Three rubber flaps and three bristle strips, set alternately, sweep the floor from this rotating core in a robot vacuum. Each strip is 146 mm long and has a dovetail back 2.6 mm deep, 3.2 wide at the foot and 2.0 at the neck. The flaps are 10.4 mm tall from foot to tip, and their tips must run at 18.8 mm from the axis. An end piece closes each end with a flange and a hexagon plug, 12 mm across flats and 8 mm deep; one of them drives. The roller turns at 1,200 rpm and sees up to 0.25 N·m when it jams. It meets hair, grit and damp. One a robot, 50,000 a year.

The slots and the bore keep one section from end to end, so the core is extruded in ABS and cut to 146 mm. A mould would need long cores and draft, which would loosen the strips at one end.

The flaps' height puts the slots' floor at 18.8 − 10.4 = 8.4 mm radius, and the depth of their backs makes the core 22 mm across. The six slots are 60° apart; strips slide in from the end, and the flanges then keep them there.

The bore is hexagonal throughout, 12 mm across flats, so the plugs carry the torque without screws or glue. The slots lie over the hexagon's flats, where 2.4 mm of wall remains. Over its corners it would be only 1.5.

The model, in FreeCAD:

```python
"""Roller core. An extruded tube with a hexagon bore and six dovetail slots."""

from math import cos, radians, sin, sqrt

import FreeCAD as App
import Part
from FreeCAD import Vector

ROLLER_HALF = 75
CORE_R = 11
CORE_FLATS = 12
SLOT_R = 8.4
DOVETAIL = 3.2


def polar(r, angle, centre=(0, 0)):
    return centre[0] + r * cos(radians(angle)), centre[1] + r * sin(radians(angle))


def hexagon(flats):
    return [polar(flats / sqrt(3), 60 * k) for k in range(6)]


STRIP_ANGLES, STRIP_WIDTH, ROLLER_END = range(30, 390, 60), 2.0, 2.0
CORE_HALF = ROLLER_HALF - ROLLER_END


def dovetail(grow, top):
    """The section of a slot in the roller's core, along +x."""
    foot, neck = DOVETAIL / 2 + grow, STRIP_WIDTH / 2 + grow
    return [(SLOT_R, -foot), (SLOT_R + 0.5, -foot), (CORE_R - 1, -neck), (top, -neck), (top, neck), (CORE_R - 1, neck), (SLOT_R + 0.5, foot), (SLOT_R, foot)]


def prism(points):
    """A prism over the whole length of the core."""
    corners = [Vector(x, y, -CORE_HALF) for x, y in points]
    face = Part.Face(Part.makePolygon(corners + corners[:1]))
    return face.extrude(Vector(0, 0, 2 * CORE_HALF))


origin, axis = Vector(0, 0, 0), Vector(0, 0, 1)

# The cylinder's seam lies in the first slot, so that it splits no face
core = Part.makeCylinder(CORE_R, 2 * CORE_HALF, Vector(0, 0, -CORE_HALF))
core.rotate(origin, axis, STRIP_ANGLES[0])

core = core.cut(prism(hexagon(CORE_FLATS)))
slot = prism(dovetail(0, CORE_R + 1))
for angle in STRIP_ANGLES:
    core = core.cut(slot.rotated(origin, axis, angle))

result = core
Part.show(result)
```
